A hand-folded arm on a toy quadcopter should click open and shut and stay put without a lock. This part does that from inside the arm's hollow eye, which is 9.7 mm across inside, round a central 6.3 mm tube. Taking the eye's underside as datum, a rib above has two blind round holes, 1 mm across, 8.35 mm apart about the hinge axis, from 1.5 to 3.5 mm up. The body's floor lies 1.4 mm below the datum and carries a ring of teeth 0.9 mm high, at radius 4.2 to 5.2 mm, with 48° flanks and 12 or 14 to the turn. Square to the line through the holes, the nearest gap between teeth lies about 5° past each of the arm's two stops. The arm must hold against 4.2 N·mm in flight and click over by hand at about 55 N·mm, for the life of the product. We need 800,000 a year.

Spring, click and fastening can be one moulding if the material bends often and slides well, so I choose acetal.

The part is a flat ring, 0.8 mm thick, between radii 3.6 and 4.75 mm, free of both tube and eye wall. It hangs on two pegs, and midway between them on each side a nub reaches 1 mm down. Both tooth counts are even, so opposite nubs meet teeth together.

The tooth tips lie 0.5 mm below the eye, so each nub lifts 0.5 mm. At an estimated 3.5 N, acting 4.2 mm off the line through the pegs, the ring takes 3.5 × 4.2 / 2 = 7.3 N·mm beside each peg. Its section modulus is 0.123 mm³, so it sees roughly 60 MPa. Acetal yields at about 65 MPa: it stands this for a moment, but with little to spare, so samples must be folded for the product's life before the mould is released. The two nubs then give about 55 N·mm. At either stop they rest on a flank, still lifted at least 0.12 mm, and hold the arm with about 55 × 0.12 / 0.5 = 13 N·mm, three times the 4.2 needed.

The pegs are six-sided and 1.09 mm over their corners. The corners crush in the 1 mm holes, so no screw or glue is needed, and the nubs' own push keeps the pegs seated.

The part in CadQuery (millimetres):

```python
"""Hinge retainer. A spring ring that closes the eye from below. It hangs on two pegs, and the nub halfway between them on each side clicks over the teeth."""

import cadquery as cq

RETAINER_T = 0.8
RETAINER_R = (3.6, 4.75)
PEG_D = 1
PEG_L = 2.7
PEG_CRUSH = 0.09  # a six-sided peg is this much larger over its corners than its hole
NUB_H, NUB_TIP = 1, 0.26


def both_sides(half):
    """A symmetric outline from its +x half, listed from one end to the other."""
    return [*half, *[(-x, y) for x, y in half[::-1]]]


def retainer_pegs():
    r = sum(RETAINER_R) / 2
    return [(r, 0), (-r, 0)]


inner, outer = RETAINER_R
retainer = cq.Workplane("XY").circle(outer).circle(inner).extrude(RETAINER_T)

# the pegs' corners crush in the round holes; the nubs' preload keeps them bottomed there
retainer = (
    retainer.union(
        cq.Workplane("XY", origin=(0, 0, RETAINER_T))
        .pushPoints(retainer_pegs())
        .polygon(6, PEG_D + PEG_CRUSH)
        .extrude(PEG_L)
    )
    .faces(">Z")
    .edges()
    .chamfer(0.15)
)

foot = NUB_TIP / 2 + 0.75 * NUB_H
nub = (
    cq.Workplane("XZ", origin=(0, -(inner + 0.1), 0))
    .polyline(both_sides([(foot, 0.2), (foot, 0), (NUB_TIP / 2, -NUB_H)]))
    .close()
    .extrude(outer - inner - 0.2)
)
for turn in (0, 180):
    retainer = retainer.union(nub.rotate((0, 0, 0), (0, 0, 1), turn))

result = retainer
```
